Design the upper half of a motor holder for a small combat robot. The lower half is part of the chassis.

- The motor's can is 12 mm round with two flats 10 mm apart, top and bottom. Its axis is the datum.
- The can rests in a cradle below.
- Two posts, 5 mm in diameter, stand 9.4 mm either side of the axis. Their tops are 0.6 mm below it, with pilot holes for 2.2 mm screws with 4.2 mm heads.
- The holder must grip the can firmly although cans and printed parts vary.
- Stall torque is 0.06 N m about the axis, and the robot is rammed and dropped.
- The can gets warm in a three-minute fight.
- Two are needed a year, one for each motor.

The can must be squeezed, not just covered. The clamp's feet therefore end level with the axis, which leaves the 0.6 mm gap over the posts for the screws to pull down.

The arch follows the can and its flat with 2 mm of plastic over the top. The flat stops the motor turning. It is 6.6 mm wide, so 0.06 N m pushes one edge up against the clamp, and the opposite edge down on the cradle, with only 9 N. The nearer screw takes 6 N of that. The feet are 2.4 mm thick, and the recesses for the screw heads cut slightly into the arch's flanks so that the screws can stay at 9.4 mm.

PETG takes the can's warmth better than PLA. The clamp is 5 mm wide and printed solid on its side, so the layers run round the arch and the screws' pull doesn't part them.

The model, in CadQuery:

```python
"""Motor clamp. Built about the motor's axis, which is its z."""

import cadquery as cq

PLAY = 0.2
CLEAR = 2.4
M2_HEAD_D = 4.4  # room for the pan head of an M2 or a 2.2 screw
MOTOR_W = 12
MOTOR_H = 10
CLAMP_W = 5
CLAMP_FOOT = 2.4
CLAMP_SCREW_Y = 9.4
CRADLE_T = 2
BOSS_D = 5
SIDES = (-1, 1)


def can(grow=0, side_play=0):
    """The N20's can: a circle with two flats."""
    flats = cq.Workplane("XY").box(2 * MOTOR_W, MOTOR_H + 2 * grow, CLAMP_W)
    return (
        cq.Workplane("XY")
        .circle(MOTOR_W / 2 + grow + side_play)
        .extrude(CLAMP_W / 2, both=True)
        .intersect(flats)
    )


length = 2 * CLAMP_SCREW_Y + BOSS_D
upper_half = cq.Workplane("XY").box(
    length, MOTOR_H, CLAMP_W, centered=(True, False, True)
)

clamp = (
    cq.Workplane("XY")
    .box(length, 2 * CLAMP_FOOT, CLAMP_W)
    .union(can(CRADLE_T))
    .cut(can(side_play=PLAY / 2))
    .intersect(upper_half)
)
clamp = (
    clamp.copyWorkplane(cq.Workplane("ZX", origin=(0, MOTOR_H, 0)))
    .pushPoints([(0, s * CLAMP_SCREW_Y) for s in SIDES])
    .cboreHole(CLEAR, M2_HEAD_D, MOTOR_H - CLAMP_FOOT)
)

result = clamp
```
